- Outer segment of a prosthetic finger, 240 a year.
- Datum: middle joint; z to the tip, +x to the back of the finger.
- First segment: a fork 8.4 mm wide with a 3 mm pivot. On one side of the middle plane its stop shoulder, 32° wide, stands outside 3.8 mm radius. The joint must swing 109° between stops.
- Return spring, on the other side: coil 11.1 mm outside, 9.9 inside, 4 mm long, with a 7 mm leg that pushes on this segment and a 10 mm leg that stays in the first segment.
- Coupling link: 1.5 mm thick, on a 2 x 8 mm spring pin at x = -5.2, z = 10.9. It bends the joint.
- Rubber pad on the palm side: flat back at x = 0.8 from z = 17.3 to the tip, bonded, with a 2 mm tapping screw at z = 22.
- Load: 18 N on the pad at z = 40. In that grip the link pulls 10 mm from the joint.
- Neighbouring fingers 20.7 mm away at the knuckles, but only about 17 mm at this segment when index and middle finger close into a fist. Knocks, dust, sweat.

A finger-shaped body with a spring pocket, a stop and a link slot inside would need a mould with several slides. At 240 a year I print it in PA12 and tumble it smooth.

The root is a tongue 8 mm wide, with 0.2 mm of play on each side in the fork. It is shared out: one half has a 12.2 mm pocket for the spring round an 8.6 mm hub, with a seat for the 7 mm leg and a gap 141° wide in which the 10 mm leg sweeps as the joint bends. The other half has a notch 141° wide round a 7 mm hub. With the 32° shoulder in it, 109° of swing remain.

A 1.9 mm slot takes the link. The tip load puts 18 x 40 / 10 = 72 N on its pin, about 7 MPa on the nylon, which is low enough for a printed hole.

With its pad the segment reaches 48 mm beyond the joint, and it is at most 16.4 mm wide, which leaves about 0.6 mm to the next finger in a fist. A flat on the palm side takes the pad, with a 1.6 mm pilot hole for its screw. The back has a flat nail.

The part in build123d (millimetres):

```python
"""Distal finger."""

import math
from bisect import bisect
from itertools import accumulate
from build123d import *

TONGUE_W = 8
PRINT_PLAY = 0.25
MIDDLE_JOINT, CHEEK_R, TIP_LEAN = (-7, 36), 7.2, 40
LINK_END = (-18, 41)
LINK_SLOT = 1.9
PIVOT_D = 3
COIL_WIRE = 0.6
COIL_R = 5.25
COIL_EXIT = 70
COIL_LEGS, COIL_HUB, COIL_POCKET = (10, 7), 8.6, 12.2
TONGUE_NOTCH, NOTCH_HUB = (-145, -95, -45, -4), 7  # angles round the middle joint
DISTAL = [(4, -7.5, 7.2, -7.8, 7.8, 3), (16, -8, 8.9, -8.2, 8.2, 2.8), (24, -8.6, 8.7, -8.1, 8.1, 2.6),
          (30, -9, 7.6, -7.8, 7.8, 2.5), (36, -8.4, 6.4, -7.3, 7.3, 2.4), (42, -6.8, 5, -6.2, 6.2, 2.3),
          (46, -4.7, 3, -4.2, 4.2, 2.1), (47.6, -2.6, 1.4, -2.2, 2.2, 2), (48, -1.2, 0, -0.7, 0.7, 2)]
TIP_LONG = 48
TIP_PAD_START = 17.3
TIP_PAD_BACK = 0.8
TIP_SCREW_Z = 22
TIP = Pos(MIDDLE_JOINT[0], 0, MIDDLE_JOINT[1]) * Rot(0, -TIP_LEAN, 0)
SPRING = Pos(MIDDLE_JOINT[0], 0, MIDDLE_JOINT[1]) * Plane.XZ.location
CUT = Mode.SUBTRACT


def outline(corners, plane=Plane.XZ):
    """A sketch through corners (a, b) or (a, b, radius)."""
    with BuildSketch() as sketch:
        with BuildLine():
            Polyline([c[:2] for c in corners], close=True)
        make_face()
        for corner in corners:
            if len(corner) > 2:
                fillet(sketch.vertices().sort_by_distance((*corner[:2], 0))[0], corner[2])
    face = sketch.face()
    return plane * (face if face.normal_at().Z > 0 else -face)


def across(corners, y0, y1):
    """A side outline (x, z), drawn out from y0 to y1."""
    return Solid.extrude(outline(corners, Plane.XZ.offset(-y0)), (0, y1 - y0, 0))


def rod(d, start, end):
    way = Vector(end) - Vector(start)
    return Solid.make_cylinder(d / 2, way.length, Plane(start, z_dir=way))


def rod_x(d, at, x0, x1):
    return rod(d, (x0, *at), (x1, *at))


def rod_y(d, at, y0=-30, y1=30):
    return rod(d, (at[0], y0, at[1]), (at[0], y1, at[1]))


def polar(r, angle):
    return r * math.cos(math.radians(angle)), r * math.sin(math.radians(angle))


def eased(rows, knots, s):
    """The row at s on curves that pass through the rows at their knots and never overshoot them."""
    rates = [[(v - u) / (t1 - t0) for u, v in zip(a, b)] for a, b, t0, t1 in zip(rows, rows[1:], knots, knots[1:])]
    inner = [[2 * p * q / (p + q) if p * q > 0 else 0 for p, q in zip(a, b)] for a, b in zip(rates, rates[1:])]
    slopes = [rates[0], *inner, rates[-1]]
    k = min(max(bisect(knots, s) - 1, 0), len(rows) - 2)
    h = knots[k + 1] - knots[k]
    t = (s - knots[k]) / h
    return [(1 - t) ** 2 * ((1 + 2 * t) * a + t * h * p) + t * t * ((3 - 2 * t) * b + (t - 1) * h * q)
            for a, b, p, q in zip(rows[k], rows[k + 1], slopes[k], slopes[k + 1])]


def even(rows, count):
    """So many rows at even steps along the surface."""
    steps = [math.hypot(b[0] - a[0], max(abs(v - u) for u, v in zip(a[1:5], b[1:5]))) for a, b in zip(rows, rows[1:])]
    knots = [0, *accumulate(steps)]
    return [eased(rows, knots, knots[-1] * k / (count - 1)) for k in range(count)]


def loop(points):
    return Wire([Edge.make_spline([Vector(p) for p in points], periodic=True, parameters=list(range(len(points) + 1)))])


def section(row, inset=0.0, count=32):
    z, x0, x1, y0, y1, fullness, cupping = (*row, 0)[:7]
    fine = []
    for degree in range(361):
        u, v = polar(1, degree)
        size = (abs(u) ** fullness + abs(v) ** fullness) ** (1 / fullness)
        x, y = u / size * ((x1 - x0) / 2 - inset), v / size * ((y1 - y0) / 2 - inset)
        fine.append(((x0 + x1) / 2 + x - cupping * max(2 * y / (y1 - y0), 0) ** 2, (y0 + y1) / 2 + y, z))
    run = [0, *accumulate(map(math.dist, fine, fine[1:]))]
    points = []
    for k in range(count):
        s = run[-1] * ((k + 3) % count) / count
        i = bisect(run, s) - 1
        points.append([a + (b - a) * (s - run[i]) / (run[i + 1] - run[i]) for a, b in zip(fine[i], fine[i + 1])])
    return loop(points)


def body(rows, inset=0.0):
    """A smooth solid along z through the rows, so far inside them."""
    return Solid.make_loft([section(row, inset) for row in even(rows, 18)])


def tip_rows(length):
    squeeze = (length - TIP_PAD_START) / (TIP_LONG - TIP_PAD_START)
    return [(min(z, TIP_PAD_START) + max(z - TIP_PAD_START, 0) * squeeze, *rest) for z, *rest in DISTAL]


def pad_zone(back, start, lean=0):
    rise, run = polar(60, lean)
    return across([(back, start, 3), (back + run, start + rise), (back - 30, start + rise), (back - 30, start + 1.5)], -20, 20)


length = TIP_LONG

back = TIP.inverse()
x, z = MIDDLE_JOINT
with BuildPart() as segment:
    add(body(tip_rows(length)))
    add(back * across([(-30, 40.5), (-13, 45, 20), (5, 45), (5, 20), (-30, 20)], -12, 12), mode=CUT)
    add(across([(8.5, length - 17), (5.9, length - 14, 2), (3.2, length - 1), (10, length - 1)], -12, 12), mode=CUT)  # nail
    with BuildSketch(Plane(back * Plane.XZ.location)):
        Polygon((-20.6, 40.4), (x - 5, z - 5), (x + 6, z + 3.6), (-6.6, 46.4), (-13, 47), (-19.8, 44.4), align=None)
        with Locations(MIDDLE_JOINT):
            Circle(CHEEK_R)
    extrude(amount=TONGUE_W / 2, both=True)
    add(pad_zone(TIP_PAD_BACK, TIP_PAD_START), mode=CUT)
    add(back * across([(-24, 43.2), (-15.5, 43.8), (-10, 37.5), (-9.5, 33), (-5, 26), (-24, 26)], -LINK_SLOT / 2, LINK_SLOT / 2), mode=CUT)
    with BuildSketch(Plane(back * SPRING)):  # the return spring's pocket, its leg's seat and the other leg's sweep
        Circle(COIL_POCKET / 2)
        with Locations(Rot(0, 0, COIL_EXIT) * Pos(COIL_R + COIL_WIRE / 2, 0)):
            Rectangle(1.2, COIL_LEGS[1] + 0.6, align=(Align.MAX, Align.MIN))
        Polygon((0, 0), *(polar(11, angle) for angle in TONGUE_NOTCH), align=None)
        Circle(COIL_HUB / 2, mode=CUT)
    extrude(amount=-10, mode=CUT)
    with BuildSketch(Plane(back * SPRING)):  # the notch for the first segment's stop
        Polygon((0, 0), *(polar(11, angle) for angle in TONGUE_NOTCH), align=None)
        Circle(NOTCH_HUB / 2, mode=CUT)
    extrude(amount=10, mode=CUT)
    add([back * rod_y(d, at) for d, at in ((PIVOT_D + PRINT_PLAY, MIDDLE_JOINT), (2, LINK_END))], mode=CUT)
    add([back * rod_y(3.6, LINK_END, s * (TONGUE_W / 2 - 0.3), s * 12) for s in (-1, 1)], mode=CUT)
    add(rod_x(1.6, (0, TIP_SCREW_Z), 0, 6), mode=CUT)

result = segment.part
```
